- Job: carries a steering bearing at each end of the hollow column of a hand-pushed lifting machine.
- Datum: the column's end face, z = 0, with z pointing away from the column.
- Column: steel tube, 101.6 outside, 8 wall, 955 long. The housing becomes a permanent part of it.
- Bearing sleeve: a finished ring, 76 outside and 61 bore, standing from z = 20 to z = 54.5. A mandrel holds both sleeves in line while they are fixed.
- The column assembly is not machined after joining, so the housing must tolerate some distortion.
- Top cover plate: lies on z = 55, held by four M6 screws on a 45 radius at 0, 60, 120 and 180°. The lower cover bolts to a flange fixed round the housing.
- Arm bracket: a steel block bored 101.6, welded to the front of the top housing from z = 2 to z = 50. With the arm level and the rated load of 200 kg it pulls the housing forward with about 24 kN.
- Loads from the bearing: 1.8 kN sideways; thrust toward the column, at most the machine's weight of 3.3 kN.
- Workshop use, greased inside. 40 a year.

The hard part is alignment: two bearings about a metre apart, in a column that pulls when it is welded. I don't ask the housing for precision. Its bore is 76.5, which leaves 0.25 mm all round the sleeve for a bed of filled epoxy, and that bed takes up the error.

It is turned from S355 hollow bar, which welds well to the column. A spigot 85.2 across and 15 long drops into the tube with 0.2 mm of radial play and centres the housing for welding. The outside matches the column's 101.6.

The edge for the column weld has a 4 mm chamfer at z = 0. With a chamfer of 1 mm, a weld that deep would see 24,000 / (π × 50.3 × 1) = 152 MPa in shear from the arm bracket at its sides, where a ring sees twice the mean, over the 145 or so allowed for weld metal, with bending still to add. The 4 mm chamfer brings the shear down to 24,000 / (π × 48.8 × 4) = 39 MPa. The bracket pulls 36 mm above the weld, so bending adds 24,000 × 36 / (π × 48.8² × 4) = 29 MPa, and even the plain sum of the two, 68 MPa, is under half of what is allowed. The weld is then ground flush where the bracket covers it.

A shoulder at z = 20, bored 61 like the sleeve, carries the thrust. Its ring of about 1,600 mm² sees 3,300 / 1,600 = 2 MPa, so the epoxy round the sleeve need not carry it. Welding can leave the shoulder a little out of square with the sleeve, so epoxy goes on the shoulder too and fills the wedge; 2 MPa in compression is little for it.

The four M6 threads are 12 deep. On their 45 radius they leave 3.7 mm of steel to the bore and 2.8 to the outside. Both ends of the column use the same piece.

CAD program (build123d, mm):

```python
"""Bearing housing."""

import math
from build123d import *

def sin(degrees):
    return math.sin(math.radians(degrees))


def cos(degrees):
    return math.cos(math.radians(degrees))


def circle_of(radius, count, start=0):
    return [(radius * cos(start + 360 * k / count), radius * sin(start + 360 * k / count)) for k in range(count)]


G18, G14, G38, G12 = 9.73, 13.16, 16.66, 20.96  # pipe threads to ISO 228
PITCH = {4: 0.7, 5: 0.8, 6: 1, 8: 1.25, 10: 1.5, 12: 1.75, 16: 2, 20: 1.5, 22: 1.5, 24: 2, 36: 1.5, 40: 1.5, G18: 0.907, G14: 1.337, G38: 1.337, G12: 1.814}
COLUMN_D = 101.6
COLUMN_WALL = 8
COLUMN_R = COLUMN_D / 2
BIG_SHOULDER_R = 61 / 2
HOUSING_H = 55
SEAT_R = 38
SEAT_FOOT = 20
SEAT_BED = 0.25
HOUSING = [(BIG_SHOULDER_R, -15), (COLUMN_R - COLUMN_WALL - 0.2, -15, 1), (COLUMN_R - COLUMN_WALL - 0.2, 0), (COLUMN_R, 0, 4), (COLUMN_R, HOUSING_H, 1), (SEAT_R + SEAT_BED, HOUSING_H, 1), (SEAT_R + SEAT_BED, SEAT_FOOT), (BIG_SHOULDER_R, SEAT_FOOT)]  # the chamfer of 4 takes the column weld
RING_SCREWS = circle_of(45, 6)[:4]
DOWN = (Align.CENTER, Align.CENTER, Align.MAX)


def outline(corners):
    """A sketch through corners (x, y) or (x, y, radius)."""
    turn = sum(a[0] * b[1] - a[1] * b[0] for a, b in zip(corners, corners[1:] + corners[:1]))
    with BuildSketch() as sketch:
        Polygon(*[c[:2] for c in (corners if turn > 0 else corners[::-1])], align=None)
        for x, y, radius in (c for c in corners if len(c) == 3):
            fillet(sketch.vertices().sort_by_distance((x, y, 0))[0], radius)
    return sketch.sketch


def chamfered(profile):
    """The points of a turned profile whose corners are (radius, z) or (radius, z, chamfer)."""
    points = []
    for before, corner, after in zip(profile[-1:] + profile, profile, profile[1:] + profile[:1]):
        for other in (before, after) if len(corner) == 3 else (None,):
            share = corner[2] / math.dist(corner[:2], other[:2]) if other else 0
            points.append(tuple(corner[k] + share * ((other or corner)[k] - corner[k]) for k in (0, 1)))
    return points


def half_section(profile):
    """The sketch that is revolved about z for a turned piece."""
    return Plane.XZ * outline(chamfered(profile))


def blind_thread(d, depth):
    """A tapped blind hole into -z at the current locations, drilled three pitches deeper."""
    Cylinder(d / 2, depth, align=DOWN, mode=Mode.SUBTRACT)
    Cylinder(round(d - PITCH[d] + 0.001, 1) / 2, depth + 3 * PITCH[d], align=DOWN, mode=Mode.SUBTRACT)


with BuildPart() as housing:
    revolve(half_section(HOUSING), Axis.Z)
    with Locations(*[(x, y, HOUSING_H) for x, y in RING_SCREWS]):
        blind_thread(6, 12)

result = housing.part
```
